- Turns a hand knob's rotation into travel on a small slide, and holds the carriage lengthwise both ways.
- Datum: midway between the end blocks, + towards the knob.
- Nut: M7 x 1, 20 mm long, its middle travelling from -33.5 to +33.5.
- Bearings: 5 mm bore, from +53.5 to +57.5 and from -53.5 to -57.5. Each sits in a 9 mm bore open towards the middle. Only the knob-end one takes thrust.
- Knob: 5 mm bore, from 61.03 to 83.03. It bears on the end block's outer face, at 59, through two 1 mm washers of 5.3 mm bore, with 0.03 mm of end play. An M4 set screw bears on the screw radially at 77.53, with its tip 2 mm from the axis.
- Behind the knob: a 0.8 mm washer and an M4 self-locking nut 5 mm high, under a cover whose inside is at 92.03.
- Hand torque up to 1 N m; thrust up to 1,000 N either way.
- Indoors, lightly greased. 3,000 a year.

One turned piece of C45, 148 mm long, does the driving and takes the thrust. Zinc plating protects it, so the thread crest is turned to 6.96 mm to leave room for the coat.

Thrust towards the knob goes into an 8 mm collar at the near bearing: 1,000/30.6 = 33 MPa on the bronze. Thrust the other way goes through the M4 end and its nut, 1,000/8.8 = 114 MPa, which C45 carries easily. The far shoulder stops 0.5 mm short of its bearing, so the screw is located at one end only.

A relief 5.6 mm across and 1.5 mm long, just below the thread root, lets the threading tool run out before the collar. The journals are 4.95 mm in the 5 mm bearings.

For the set screw a flat 6 mm long is milled to 2 mm from the axis, so the drive does not rely on friction and the burr stays below the journal. The M4 end stops at 91, just over 2 mm past the nut and 1 mm inside the cover.

CAD program (build123d, mm):

```python
"""Lead screw. Along z, about the middle of the slide; the knob goes on at +z."""

from math import ceil, radians, tan
from build123d import *

SLIDE_L = 118
BLOCK_T = 8.5
SPAN = SLIDE_L - 2 * BLOCK_T
M4 = 4
SCREW_D, PITCH, CREST_D, THREAD_DEPTH, ROOT_W = 7, 1, 6.96, 0.6, 0.22  # class 6g, with room for the zinc
RELIEF_D, RELIEF_L, COLLAR_D, END_EDGE = 5.6, 1.5, 8, 0.4
JOURNAL_D = 5
JOURNAL_PLAY = 0.05
BEARING_L = 4
BEARING_SEAT = 7
SHOULDER_X = SPAN / 2 + BEARING_SEAT - BEARING_L  # where the bearings begin
FAR_X = 0.5 - SHOULDER_X  # the far shoulder stays clear of its bearing
SPINDLE_L = 37.5
STUD_D = M4
STUD_L = 10
FLAT_L, FLAT_DEPTH = 6, 0.5
WASHER_T = 1
END_PLAY = 0.03
KNOB_X = SLIDE_L / 2 + 2 * WASHER_T + END_PLAY
GRUB_Z = 16.5

r, root, journal = CREST_D / 2, SCREW_D / 2 - THREAD_DEPTH, (JOURNAL_D - JOURNAL_PLAY) / 2
far, near, relief, stud = FAR_X - BEARING_L, SHOULDER_X + SPINDLE_L, SPAN / 2, STUD_D / 2
flank = (r + 0.1 - root) * tan(radians(30))
with BuildPart() as groove:  # one turn of the ISO 261 thread
    with BuildSketch(Plane.XZ):
        Polygon((root, -ROOT_W / 2), (r + 0.1, -ROOT_W / 2 - flank), (r + 0.1, ROOT_W / 2 + flank), (root, ROOT_W / 2), align=None)
    sweep(path=Edge.make_helix(PITCH, PITCH, r), is_frenet=True)
with BuildPart() as screw:
    with BuildSketch(Plane.XZ):
        Polygon((0, far), (journal - END_EDGE, far), (journal, far + END_EDGE), (journal, FAR_X), (RELIEF_D / 2, FAR_X),
                (r, FAR_X + r - RELIEF_D / 2), (r, relief), (RELIEF_D / 2, relief), (RELIEF_D / 2, relief + RELIEF_L),
                (COLLAR_D / 2, relief + RELIEF_L), (COLLAR_D / 2, SHOULDER_X), (journal, SHOULDER_X),
                (journal, near - STUD_L - END_EDGE), (stud, near - STUD_L), (stud, near - END_EDGE), (stud - END_EDGE, near),
                (0, near), align=None)
    revolve(axis=Axis.Z)
    with Locations(*[(0, 0, z) for z in range(round(FAR_X) - PITCH, ceil(relief), PITCH)]):
        add(groove.part, mode=Mode.SUBTRACT)
    with Locations((JOURNAL_D / 2, 0, KNOB_X + GRUB_Z)):
        Box(2 * FLAT_DEPTH, JOURNAL_D, FLAT_L, mode=Mode.SUBTRACT)

result = screw.part
```
